- Sets the opening of a pneumatic clamp by changing the distance between piston and rod, and closes the end cushion.
- Datum: the piston's underside, z up. The piston cannot turn. It has a 10 mm bore and a seat for a thin M10 nut at z 12.
- The rod above has an M10 thread 59 mm deep. Its end stands at z 17 and must be able to move 42.5 mm further up.
- Below, with the piston landed, lies a pocket 16.5 mm across and 16.5 mm deep. Its sealing ring, 15.4 mm inside, has its middle at z -3.15 and needs a 16 mm plunger over the last 3 mm of travel.
- Setting is by a 6 mm hexagon key from below, through an 8.8 mm hole. The plug that closes this hole stands 1 mm above the pocket's floor.
- Air at 6 bar acts on either side of the piston and must not leak past.
- Load 1,400 N up, 1,280 N down; 100 a year.

Three jobs lie on one axis, so one turned piece does them all. It is C45, threaded against the tailstock, with the hexagon broached last.

The head is the plunger: 16 mm across and 12 mm long, which leaves 4.5 mm to the pocket's floor and 3.5 mm to the plug. Its end tapers to 14 mm over 2.5 mm, to enter the 15.4 mm ring without cutting it. The full 16 mm begins 9.5 mm below the piston, so it fills the ring over the last 9.5 - 3.15 = 6.35 mm of travel. The 6 mm socket is sunk in this end.

Above the head, a plain 10 mm length fits the piston's bore. A groove 7.6 mm across leaves 1.2 mm for a 1.5 mm O-ring, a squeeze of a fifth. The groove is the weakest section, 45 mm², where the air's pull adds 1,280 / 45 = 28 MPa to the nut's tension. So tighten the nut to 10 N m only: it then pulls about 10 / (0.2 × 0.010) = 5,000 N, or 111 MPa. With the air that makes 139 MPa, and with the twist of tightening some 170, where C45 yields at 300 or more. The usual 45 N m for M10 would give 500 MPa and stretch the neck.

A locked nut pinches the piston against the head, so the screw turns only by the key. The shank is 74 mm long: 57 mm lies in the rod at the shortest setting, and 14.5 mm, about one and a half diameters, remains after moving out 42.5 mm.

The model, in CadQuery:

```python
"""Adjusting screw. Pinched in the piston by a locked nut, so that it turns only by the key; screwing it 42.5 mm out of the rod cuts the opening from 135 to 45 degrees. Its head is the cushion's plunger."""

import math
import cadquery as cq

DRILL_POINT = 140
RUN = 0.04  # running clearance, taken off the shaft
PISTON_T = 18
NUT_POCKET = 6
ADJUST_HEAD, ADJUST_HEAD_H, ADJUST_L, ADJUST_KEY, ADJUST_SEAL_Z, ADJUST_GROOVE = 16, 12, 74, 6, 7, 7.6
ADJUST_PLAIN = PISTON_T - NUT_POCKET - 2


def tan(degrees):
    return math.tan(math.radians(degrees))


def turned(*corners):
    """A profile of (diameter, z) about the z axis."""
    return (
        cq.Workplane("XZ")
        .polyline([(d / 2, z) for d, z in corners])
        .close()
        .revolve(360, (0, 0, 0), (0, 1, 0))
    )


def drill(z, d, depth):
    """A blind hole, up from z, that ends in the drill's point."""
    floor = z + depth
    return turned((0, z), (d, z), (d, floor), (0, floor + d / 2 / tan(DRILL_POINT / 2)))


plain, d = ADJUST_PLAIN, 10 - RUN
part = turned(
    (0, -ADJUST_HEAD_H),
    (ADJUST_HEAD - 2, -ADJUST_HEAD_H),
    (ADJUST_HEAD, 2.5 - ADJUST_HEAD_H),
    (ADJUST_HEAD, 0),
    (d, 0),
    (d, ADJUST_SEAL_Z - 1),
    (ADJUST_GROOVE, ADJUST_SEAL_Z - 1),
    (ADJUST_GROOVE, ADJUST_SEAL_Z + 1),
    (d, ADJUST_SEAL_Z + 1),
    (d, plain),
    (10, plain),
    (10, ADJUST_L - 1),
    (8, ADJUST_L),
    (0, ADJUST_L),
)
socket = (
    cq.Workplane("XY", origin=(0, 0, -ADJUST_HEAD_H))
    .polygon(6, ADJUST_KEY / math.cos(math.radians(30)))
    .extrude(6)
)

result = part.cut(socket).cut(drill(-ADJUST_HEAD_H, ADJUST_KEY, 7))
```
